This part screens a fuse switch's lower live jaws. A hinged cover swings three fuses into them. X is from the centre, Y up from the fuses' middle, Z from the mounting plate.

- Jaws at X 0 and ±82 begin at Y −44.5. Blades are 6 mm thick, Z 48.5 to 80.5, ending at Y −75.
- Fuse bodies end at Y −37.5 and pivot about Y −119, Z 73.
- A 12 mm finger must never reach a jaw; air must pass.
- Base: floor at Z 28 to 30.5, slotted 6.5 mm long at Y −61, X ±111.2 to ±114.8; 3 mm phase walls at X ±41, cut to Z 88 below Y −50.
- Above Y −93, in front of the floor, hinge arms sweep beyond X ±115. Below, close the front at Z 90 to X ±122, Y −125, and carry a 33.6 × 12.6 × 0.5 mm marker.
- Hand fitting, screwdriver release; 20,000 a year.

Blades, fuse bodies and air must pass a screen that stops a finger. It is injection moulded in PA6-GF30 V0, which insulates.

The 1.6 mm screen's face lies about 6 mm before the jaws. Its blade slots narrow to 6.6 mm, and 2.1 mm cheeks carry them on to within 0.6 mm of the jaws, so a fingertip cannot reach round. Air slots are at most 3 mm wide.

Above Z 73 the screen slopes back. At Z 90 a body's end passes √(81.5² − 17²) = 79.7 mm above the pivot. The screen is at 79 mm there; an upright one, at 80.7 mm, would be hit.

The 2 mm deck rests on the phase walls. Two legs stand on the floor, with barbs hooked 1 mm under it. Levering a tab outward twists a 4 mm strip of deck and draws the barb in.

The barbs project past the deck's edge and the marker's lips lie over windows, so the mould needs no slides.

The part in build123d (millimetres):

```python
"""Lower guard."""

from math import radians, tan
from build123d import *

HALF = 125
PITCH = 82
POLES, BETWEEN, SIDES = (-PITCH, 0, PITCH), (-PITCH / 2, PITCH / 2), (-1, 1)
WALL, THIN, PLAY, DRAFT = 2.5, 2, 0.2, 0.5  # inside corners of the mouldings are sharp
LEAN = tan(radians(DRAFT))
CUT = Mode.SUBTRACT
BLADE_Z = (48.5, 80.5)
BLADE_SLOT, BLADE_REACH = 6.6, 81  # the blades swing inside these
RIM = 90
FLOOR = (28, 30.5)
BAY_Y = 50
PHASE_T = 3
PIVOT_Z = 73
CONTACT_Y = 3
CLIPS_APART = 95
SET_BACK = 6.2
LOWER_X = 114
FACE_X = 121.8
FACE_END = -93
LOWER_Y = (-125, -40)
HOOD_X = 14
SCREEN_T = 1.6
SCREEN_Z = 34
LEG_W, LEG_LEAN, LEG_BARB, BARB_W, LOWER_LEG, TAB_HIGH, TORSION_BAR = 10, 0.6, 1.2, 6, 61, 10, 4
MARKER, MARKER_AT, MARKER_T, MARKER_DEEP, MARKER_LIP, RING_AT = (34, 13), (-95.5, -113), 0.5, 1.2, (0.8, 8), (0, -116)
AIR_X, AIR_W, AIR_Z, DECK_VENT_Y = (18, 23, 28), 3, 45, (50, 72)  # air rises through the screen
LOWER = LOWER_X, (-LOWER_Y[1], -LOWER_Y[0]), RIM, CLIPS_APART / 2 - CONTACT_Y - SET_BACK, LOWER_LEG
COVER_FOOT = -92


def about(middle, size):
    return middle - size / 2, middle + size / 2


def outline(points):
    with BuildSketch() as sketch:
        Polygon(*points, align=None)
    return sketch.sketch


def oblong(us, vs):
    with BuildSketch() as sketch:
        with Locations((sum(us) / 2, sum(vs) / 2)):
            Rectangle(abs(us[1] - us[0]), abs(vs[1] - vs[0]))
    return sketch.sketch


def disc(d, at=(0, 0)):
    with BuildSketch() as sketch:
        with Locations(at):
            Circle(d / 2)
    return sketch.sketch


def prism(sketch, span, axis="Z"):
    """A sketch extruded along an axis; it is drawn in the other two, in the order X, Y, Z."""
    plane = {"X": Plane.YZ.offset(span[0]), "Y": Plane.XZ.offset(-span[0]), "Z": Plane.XY.offset(span[0])}[axis]
    with BuildPart() as part:
        extrude(plane * sketch, span[1] - span[0], dir=getattr(Axis, axis).direction)
    return part.part


def drafted(sketch, span, axis="Z", angle=DRAFT):
    """The same, narrowing toward the end of the span."""
    way = getattr(Axis, axis)
    with BuildPart() as part:
        add(prism(sketch, span, axis))
        draft(faces().filter_by(way, reverse=True), Plane(way.direction * span[0], z_dir=way.direction * (span[1] - span[0])), angle)
    return part.part


def box(xs, ys, zs):
    return prism(oblong(xs, ys), zs)


def block(xs, ys, zs):
    return drafted(oblong(xs, ys), zs)


def pair(shape):
    """A feature and its twin on the left."""
    return [shape, shape.mirror(Plane.YZ)]


def leg_face(half, top):
    """The outer face of a guard's leg, from the deck to the barb."""
    return [(half, top - THIN), (half + LEG_LEAN, FLOOR[0] - PLAY)]


def guard(half, ys, top, face, leg_y):
    """A deck with a finger screen before the jaws, on two legs that stand on the base's floor and snap through it; it lies toward +Y"""
    (root, (x, z)), under = leg_face(half, top), top - THIN
    leg = outline([(half - THIN, under), (x - THIN, z - 4), (x - 1, z - 4), (x + LEG_BARB, z - 0.5), (x + LEG_BARB, z), (x, z), root])
    screen = [(ys[0], top), (face, PIVOT_Z), (face - (PIVOT_Z - SCREEN_Z) * LEAN, SCREEN_Z)]
    behind = prism(outline([*screen, (ys[1], SCREEN_Z), (ys[1], top)]), (-half, half), "X")
    with BuildPart() as deck:
        add(behind - Pos(0, SCREEN_T) * behind)
        add(box((-half, half), (ys[0] + 1, ys[1]), (under, top)))
        add(pair(prism(leg, ys, "Y") & block((0, HALF), about(leg_y, LEG_W), (top, FLOOR[1]))))
        add(pair(prism(leg, ys, "Y") & block((0, HALF), about(leg_y, BARB_W), (FLOOR[1], 0))))
        # release: a screwdriver in the slit levers the tab outward; the deck's edge twists, and the leg draws its barb in
        add(pair(block((half - THIN, half), about(leg_y, LEG_W), (top, top + TAB_HIGH))))
        add(pair(box((half - TORSION_BAR - THIN, half - TORSION_BAR), about(leg_y, LEG_W + 2 * TORSION_BAR), (under, top))), mode=CUT)
        with Locations([(x, 0) for x in POLES]):  # cheeks line the blade's slot as far as the jaw, and back the blade in a short circuit
            add(behind & block(about(0, BLADE_SLOT + 2 * WALL), (0, face + SET_BACK - PLAY), (under, BLADE_Z[0] - 3.5)))
            add([vent for x in AIR_X[:2] for vent in pair(box(about(x, THIN), DECK_VENT_Y, (under, top)))], mode=CUT)
    return deck.part


def guard_slots(edge, deck, top):
    """Ways for the blades, with a lead-in, for cooling air and for the phase walls"""
    low, reach = BLADE_Z[0] - 1.5, BLADE_REACH + 0.5
    wide = BLADE_SLOT + 2 * (top - low) * LEAN
    ways = [block(about(0, wide), (0, reach), (top, low)) + drafted(oblong(about(0, wide + 2), (0, reach + 1)), (top, top - THIN), angle=45)]
    ways += [block(about(s * x, AIR_W), (0, edge + THIN), (deck, AIR_Z)) for x in AIR_X for s in SIDES]
    return [Pos(x, 0) * way for x in POLES for way in ways] + [block(about(x, PHASE_T + 1.6), (0, BAY_Y + 1), (top, FLOOR[1])) for x in BETWEEN]


floor = RIM - MARKER_DEEP
with BuildPart() as lower:
    with Locations(Rot(Z=180)):
        add(guard(*LOWER))
        add(guard_slots(-LOWER_Y[1], RIM, RIM), mode=CUT)
    add(box((-FACE_X, FACE_X), (LOWER_Y[0], FACE_END), (RIM - THIN, RIM)))
    with Locations([(x, 0) for x in POLES]):  # ribs each side of the jaws
        add(pair(block(about(HOOD_X, 1.4), (COVER_FOOT, LOWER_Y[1] - 1), (RIM - THIN, BLADE_Z[1] - 3))))
    add(box(about(MARKER_AT[0], MARKER[0]), about(MARKER_AT[1], MARKER[1]), (floor, RIM)), mode=CUT)
    for s in SIDES:  # a lip at each end of the marker field, over a window
        end = MARKER_AT[0] + s * MARKER[0] / 2
        add(box((end, end - s * MARKER_LIP[0]), about(MARKER_AT[1], MARKER_LIP[1]), (floor + MARKER_T, RIM)))
        add(box((end, end - s * THIN), about(MARKER_AT[1], MARKER_LIP[1]), (RIM - THIN, floor)), mode=CUT)
    add(drafted(disc(7, RING_AT) - disc(4, RING_AT), (RIM, RIM - 0.4), angle=30), mode=CUT)

result = lower.part
```
